Please design the piece that keeps the loaded balls in a carriage when it is off its rail. Each side has two rows of 5.5 mm balls. Take y from the rail's centre and z from midway between the rows.

- Ball centres: y 13, z +4 and -4.
- Steel channel wall: y 13.4, 72 long. The far edges of the raceways are at y 13.4, z +6.9 and -6.9.
- Rail waist: y 9.1 between z +4 and -4, widening beyond.
- End caps: a pocket at each end of the steel, 2.45 wide in y, 1.05 high, 3.2 deep, centred at y 11.4, z 0.

The balls must roll freely past it on the rail. Off the rail it carries only the push of loose balls. It sees grease and up to 80 °C. The yearly need is 100,000.

One bar between the rows can hold both. It fills the space from 0.3 off the rail's waist to 0.1 off the channel wall, and two hollows of radius 2.9 let the balls pass with 0.15 to spare.

The bar's edges reach round the rail side of the balls. From each edge to the far edge of the raceway is 4.5 mm, so a 5.5 ball can't drop out.

Flat tabs, 2.4 x 1, sit in the end pockets and stop the bar from turning, which a round pin wouldn't do. Their last millimetre tapers to half size to find the pocket. The bar is 71.6 long between 72 mm faces, so it is never pinched.

PA6-GF30 keeps the slim bar stiff, and injection moulding gives the section and tabs in one shot, with 1 degree of draft on the back.

The model, in CadQuery:

```python
"""Ball retainer. Lies between the two loaded rows and leaves each a gap of 4.5, so no ball drops out off the rail. Flat tabs keep it from turning. Y = 0 is the middle of the tabs, 11.4 from the rail's centre."""

import math
import cadquery as cq

LENGTH = 72
CHANNEL_Y = 13.4
BALL_D = 5.5
ROW_Y = 13
ROW_PITCH = 8
DRAFT = 1
PLAY = 0.2
BAR_BACK, BAR_H, BAR_GAP = 9.4, 7.6, 0.15
TAB_Y, TAB_W, TAB_T, TAB_L, TAB_TIP = 11.4, 2.4, 1, 2, 1

back, face = BAR_BACK - TAB_Y, CHANNEL_Y - PLAY / 2 - TAB_Y
edge = back + BAR_H / 2 * math.tan(math.radians(DRAFT))

rows = (
    cq.Workplane("YZ")
    .pushPoints([(ROW_Y - TAB_Y, ROW_PITCH / 2), (ROW_Y - TAB_Y, -ROW_PITCH / 2)])
    .circle(BALL_D / 2 + BAR_GAP)
    .extrude(LENGTH / 2, both=True)
)
tab = (
    cq.Workplane("YZ")
    .rect(TAB_W, TAB_T)
    .workplane(offset=LENGTH / 2 + TAB_L)
    .rect(TAB_W, TAB_T)
    .workplane(offset=TAB_TIP)
    .rect(0.5 * TAB_W, 0.5 * TAB_T)
    .loft(ruled=True)
)
bar = (
    cq.Workplane("YZ")
    .polyline([(back, 0), (edge, -BAR_H / 2), (face, -BAR_H / 2), (face, BAR_H / 2), (edge, BAR_H / 2)])
    .close()
    .extrude(LENGTH / 2 - PLAY, both=True)
    .cut(rows)
    .union(tab)
    .union(tab.mirror("YZ"))
)

result = bar
```
